The rear bench of a small shuttle is wider than the frame below it. Short cantilevers carry its overhang or hold the plastic wheel tubs, and some do both.

Distances are from the vehicle's centreline; height zero is the top of the frame rail.
- The rail is 45 x 75 x 2 mm tube of S355 steel, with its outer face at 252.5 mm.
- The seat pan lies at height zero and reaches 535 mm.
- Four of the six carry a welded sheet angle underneath, whose screw face is at 440 mm.
- Two take the foot of a 25 mm hip rail on their front face, at 330 mm.
- A 75 kg rider dropping onto the seat counts as 1,470 N, in the worst case all at one arm's tip.
- Keep inside 530 mm.
- Wet, dirty air. 600 a year, all alike.

A cantilever with its top level with the rail needs only a straight piece of tube and two gussets. I saw 30 x 30 x 1.5 mm mild steel box to 197.5 mm and weld one end to the rail's side. It then reaches from 252.5 to 450 mm.

That length comes from the wheel tub. Its angle has a screw face at 440 mm, and the arm goes 10 mm past it so that the weld has metal to sit on. The seat pan bridges the rest.

With 1,470 N at the tip, the root sees 290 N m. Divided by the plain tube's 1,460 mm³ this is 199 MPa, against 235 MPa for the steel. A rider normally sits nearer the rail and shares the load between arms, so I accept that margin.

The rail's side is weaker than the arm. By the handbook formula for a 30 mm tube on a 75 mm face, its 2 mm wall yields at 355 MPa x 4 mm² x 137 mm, or about 195 N m, so a plain tube misses the 290 N m by a third. Each arm therefore has two 3 mm mild steel gussets, one on its front and one on its rear face. They run 60 mm out along the arm, short of the hip rail's foot, and down the rail's side from 6 to 70 mm below its top, and take the push to the rail's lower edge.

By the same formula, even one such plate, 64 mm tall, brings the wall to 355 MPa x 4 mm² x 367 mm, or about 520 N m. Beyond the gussets the tube sees only 202 N m, or 138 MPa. They are welded all round, so that no wet gets in behind them.

There are no holes. Angles and hip rails are welded on, and an arm that holds only a tub has the gussets too, so all six arms stay identical.

Paint doesn't reach far inside, so with an open outer end wet, dirty air would rust the 1.5 mm wall from within. I shut it with a ribbed 30 x 30 mm plastic cap, bought and pressed in after painting. Its 3 mm head ends at 453 mm.

The model, in CadQuery, without the bought end cap:

```python
"""Bench arm. x runs outward from the vehicle's centreline; z = 0 is the tube's axis, 15 mm below the top of the rail."""

import cadquery as cq

RAIL_X = 230
RAIL = (45, 75, 2)
BOX30 = (30, 30, 1.5)
RAIL_OUT = RAIL_X + RAIL[0] / 2
section = BOX30
a = RAIL_OUT
b = 450

u, v, wall = section
outer = cq.Workplane("YZ", origin=(a, 0, 0)).rect(u, v).extrude(b - a).edges("|X").fillet(2 * wall)
bore = (
    cq.Workplane("YZ", origin=(a, 0, 0))
    .rect(u - 2 * wall, v - 2 * wall)
    .extrude(b - a)
    .edges("|X")
    .fillet(wall)
)

# Gussets on the front and rear faces take the push to the rail's lower edge; their tops leave room for a weld on the arm's side.
GUSSET_T = 3
gusset = [(a, 9), (a + 60, 9), (a + 60, -9), (a + 10, -55), (a, -55)]

result = outer.cut(bore)
for y in (u / 2, -u / 2 - GUSSET_T):
    result = result.union(cq.Workplane("XZ", origin=(0, y, 0)).polyline(gusset).close().extrude(-GUSSET_T))
```
